In a robotic mower this part sets the cutting height by carrying the blade motor's cup up and down 40 mm. Datum: the blade disc's axis, with z from the blades' underside and y to the rear. It slides on two upright 8 mm steel rods at (±44, 52). A lead screw at (0, 56) drives it through a brass flange nut with a 10.2 mm body and two M3 threads at x ±8; the nut's flange bears from below at z 82. The cup, up to 72 mm across, passes through on the axis. The cup rests at z 92 and can float upward on two pins with M5 threads at (±47, 0). The screw pushes with 60 N, or 150 N against a stop. When the cutter's guard catches a root, 73 N acts along y at z −4. There is no lubrication. One per mower, 10,000 a year.

Running dry on steel decides the material: acetal slides without grease, and can be moulded with guides, bosses and ribs in one shot. The four main bores are cored and then drilled in one jig, so that rods and pins stay parallel.

The base is a 3 mm plate with a 76 mm hole for the cup. The guides are 30 mm long, from z 82 to 112, with 8.2 mm bores, so the carriage doesn't tip and jam.

The caught guard is the hard case. Its 73 N acts some 90 mm below the plate's arms, which gives 3.3 N m in each. So a rim rises 10 mm above the plate, and two ribs, 3 mm thick and 6.5 mm high, run from each pin to its guide. With plate and rim they give about 130 mm³ beside the pin, or 25 MPa, well under acetal's strength. The hold of each pin's threaded insert is to be tested.

The model, in CadQuery:

```python
"""Lift carriage."""

import math
import cadquery as cq

WALL = 3                      # the plate, and the ribs at the pins
CUP_R = 35
CARRIAGE_Z, EAR_X, EAR_Z, GUIDE_TOP = 82, 47, 92, 112
CARRIAGE_RIM, ARM_RIBS = 10, (4.2, -4.2)                                             # its rim's height, and two ribs from each float pin to its guide: they bear a push on the guard
ROD = 8
ROD_X = 44
ROD_Y = 52
LEAD_Y = 56


def whole(half):
    """A full outline from the corners (x, y) of its left half."""
    return [*half, *((-x, y) for x, y in reversed(half))]


def prism(wire, z0, z1, draft=1.0, grow=0.0):
    """An extrusion of an outline from z0, where it has its size, to z1, leaning in by draft degrees."""
    base = cq.Workplane("XY").add(wire.translate(cq.Vector(0, 0, z0))).toPending()
    if grow:
        base = base.offset2D(grow)
    return base.extrude(z1 - z0, taper=draft)


def peg(d, z0, z1, at=(0, 0), draft=0.0):
    """A round boss from z0, where it is d across, down to z1, leaning in by draft degrees."""
    high = z0 - z1
    end = d / 2 - high * math.tan(math.radians(draft))
    return cq.Workplane(obj=cq.Solid.makeCone(d / 2, end, high, cq.Vector(*at, z0), cq.Vector(0, 0, -1)))


def rib(a, b, z0, z1, root=2.0):
    """A rib from a to b in plan, with its root at z0."""
    on = cq.Plane(origin=(*a, z0), xDir=(b[0] - a[0], b[1] - a[1], 0), normal=(0, 0, 1))
    return cq.Workplane(on).rect(math.dist(a, b), root, centered=(False, True)).extrude(z1 - z0, taper=0.6)


EARS = [(EAR_X, 0), (-EAR_X, 0)]
RODS = [(ROD_X, ROD_Y), (-ROD_X, ROD_Y)]
NUT_SCREWS = [(8, LEAD_Y), (-8, LEAD_Y)]

top = CARRIAGE_Z + WALL
corners = whole([(24, -45), (EAR_X + 10.5, -12), (EAR_X + 10.5, LEAD_Y + 13)])
plan = cq.Wire.makePolygon([cq.Vector(x, y, 0) for x, y in corners], close=True)
for y, radius in ((-45, 20), (-12, 14), (LEAD_Y + 13, 10)):
    plan = plan.fillet2D(radius, [v for v in plan.Vertices() if abs(v.Y - y) < 1e-4])

carriage = prism(plan, CARRIAGE_Z, top + CARRIAGE_RIM).cut(
    prism(plan, top, top + CARRIAGE_RIM + 1, -1, -2)
)

for at in RODS:
    carriage = carriage.union(peg(13, GUIDE_TOP, top - 1, at, -0.6))
for at in EARS:
    carriage = carriage.union(peg(12, EAR_Z, top - 1, at, -1))

for side in (1, -1):
    for dx in ARM_RIBS:
        carriage = carriage.union(
            rib((side * (EAR_X + dx), 0), (side * (ROD_X + dx), ROD_Y), top - 0.5, top + 6.5, WALL)
        )
    carriage = carriage.union(rib((side * (EAR_X + 4), 0), (side * (EAR_X + 9.5), 0), top - 0.5, top + 6, WALL))
    carriage = carriage.union(rib((side * (ROD_X - 5), ROD_Y - 3), (side * 20, 44), top - 0.5, top + 6.5, 1.8))
carriage = carriage.union(rib((-21, 44), (21, 44), top - 0.5, top + 6.4, 1.8))

result = (
    carriage.copyWorkplane(cq.Workplane("XY", origin=(0, 0, GUIDE_TOP)))
    .pushPoints([(0, 0)]).hole(2 * (CUP_R + 3))
    .pushPoints(RODS).hole(ROD + 0.2)
    .pushPoints(EARS).hole(6)
    .pushPoints([(0, LEAD_Y)]).hole(10.3)
    .pushPoints(NUT_SCREWS).hole(3.3)
)
```
